Each of six motors stands in a thin sheet box, and the sheets need something solid to be screwed to at the corners and across the back.

The two side sheets stand 116 mm apart inside. Measured from the middle between them, the front and back sheets have M4 clearance holes at 41 mm each way, and the top sheet has them at 33 mm each way. Each side sheet has one for each place, 8 mm from the inner faces of the front, back and top sheets there. At the two top corners the other sheets' holes also lie 8 mm from the inner face of the sheet they meet. All sheets are 2 mm thick, and the folded corner between back and top has a 2 mm inside radius. The motor leaves 25 mm at the back and 34 mm under the top, but its leads, up to 8 mm thick, run down behind it past the places at the back.

One part should serve all four places in a box, so 1,440 a year. It carries only the covers, but the whole machine shakes, and the covers come off for service.

With four places to serve and 1,440 pieces a year, the cheapest part is a length of square bar that fits everywhere. I saw 16 mm 6061 bar to 116 mm, which also sets the distance between the side sheets. Behind the motor it leaves 9 mm for the 8 mm lead.

Each end has an M4 thread 9 mm deep for a side sheet. Two M4 holes go right through at 41 mm from the middle, for front or back. Two more cross them at right angles at 33 mm, for the top. The 8 mm offset keeps the crossing holes 4 mm apart. Since all four cross holes go through, the bar fits either way round, and a place that doesn't need some holes leaves them empty.

The long edges are rounded to 2.5 mm, so the bar sits fully into the sheet's 2 mm fold. Solid aluminium gives threads that survive repeated opening, which 2 mm sheet would not. It needs no coating inside the box.

CAD program (CadQuery, mm):

```python
"""Box bar."""

import cadquery as cq

PITCH = {3: 0.5, 4: 0.7, 5: 0.8, 6: 1.0, 8: 1.25, 10: 1.5, 12: 1.75, 16: 1.5}
CORE = {3: 2.5, 4: 3.3, 5: 4.2, 6: 5, 8: 6.8, 10: 8.5, 12: 10.2, 16: 14.5}
BOX_HALF = 58
SKIN_T = 2
BAR_W = 16
BAR_BACK, BAR_TOP = 41, 33  # cross holes of the bars, from the middle


def tapped(body, face, size, depth):
    """Blind threads, with the core hole three pitches deeper."""
    return (
        body.faces(face)
        .workplane(origin=(0, 0, 0))
        .cboreHole(CORE[size], size, depth, depth + 3 * PITCH[size])
    )


part = cq.Workplane("XY").box(BAR_W, 2 * BOX_HALF, BAR_W).edges("|Y").fillet(SKIN_T + 0.5)
for end in ("<Y", ">Y"):
    part = tapped(part, end, 4, 9)

result = (
    part.faces(">X")
    .workplane(origin=(0, 0, 0))
    .pushPoints([(-BAR_BACK, 0), (BAR_BACK, 0)])
    .hole(4)
    .faces(">Z")
    .workplane(origin=(0, 0, 0))
    .pushPoints([(0, -BAR_TOP), (0, BAR_TOP)])
    .hole(4)
)
```
